Cables 12 mm thick as a bundle pass through a hollow shaft that spins at up to 2,550 rpm. Design the lining that keeps them off it.

Measure from the reducer's output face. The shaft's bore is 21. A pulley on its rear end reaches 73 behind the face, and a lid closes the space at 77. The cables come in through a rubber grommet in the lid, whose inner lip, 22 across, reaches forward to 75.5. In front, the reducer's pilot, 48 across, stands out 3 mm. It enters a 48 mm seat, 6.4 deep, in the ring bolted to that face. The lining is held in what is left of that seat, together with an O-ring of 44 bore and 1.5 cord that presses it against the pilot. The ring's screws must still clamp metal to metal. The ring goes on to an 18 mm cable hole.

The lining turns with the output and carries no load beyond the cables' rubbing. We need 60 a year.

Cables will rub inside, and the shaft may touch outside, so I choose acetal: it slides well and is kind to insulation. A round piece in this number is turned from bar.

The tube is 16 inside and 19.5 outside. That leaves the cables 4 mm of room and the shaft 0.75 mm all round, with a 1.75 mm wall. It is 81 long and ends 2 mm behind the pulley, so no lead can touch a turning edge, and 2 mm short of the lid. It clears the lip of the lid's grommet by only 0.5 mm, so its length must not come out over 81.

A flange 47.6 across and 3 thick lies between pilot and seat. Pilot and flange take 6 of the 6.4 mm, so the screws never squeeze the plastic. A step 0.75 deep round the flange's front makes room for the O-ring. With the 0.4 left over, the cord is pressed from 1.5 to 1.15, or 23%, and holds the flange against the pilot.

Both mouths are chamfered for the leads.

The part in FreeCAD (millimetres):

```python
"""Roll tube. z = 0 is the flange's front, 6 mm in front of the reducer's output face, and z runs to the rear."""

import FreeCAD as App
import Part
from FreeCAD import Vector

LEAD_IN = 0.5
PILOT_GROOVE = (2, 1.15)
ROLL_BORE = {"pilot": 48, "bore": 21, "end": 64, "tube": 16, "hub": 9}   # output pilot, input shaft's bore and its end, guide tube's bore, pulley's hub
OUTPUT_PILOT = 3
TUBE_FLANGE, TUBE_RELIEF = 3, 0.4                            # the seat is deeper than pilot and flange, so the screws clamp metal to metal


def turned(profile):
    """Revolves a profile of (diameter, z) about Z."""
    points = [Vector(d / 2, 0, z) for d, z in profile]
    face = Part.Face(Part.makePolygon(points + points[:1]))
    return face.revolve(Vector(0, 0, 0), Vector(0, 0, 1), 360)


def tube_ring(hollow):
    """The bore of the O-ring under a guide tube's flange."""
    return hollow["pilot"] - 2 * PILOT_GROOVE[0]


def tube_profile(hollow):
    outside, flange, bore = hollow["bore"] - 1.5, hollow["pilot"] - 0.4, hollow["tube"]
    length = TUBE_FLANGE + OUTPUT_PILOT + hollow["end"] + hollow["hub"] + 2
    step = PILOT_GROOVE[1] - TUBE_RELIEF
    return [(bore + 2, 0), (tube_ring(hollow), 0), (tube_ring(hollow), step), (flange, step), (flange, TUBE_FLANGE), (outside, TUBE_FLANGE), (outside, length - LEAD_IN),
            (outside - 2 * LEAD_IN, length), (bore + 2 * LEAD_IN, length), (bore, length - LEAD_IN), (bore, 1)]


hollow = ROLL_BORE

tube = turned(tube_profile(hollow))

result = tube
Part.show(result)
```
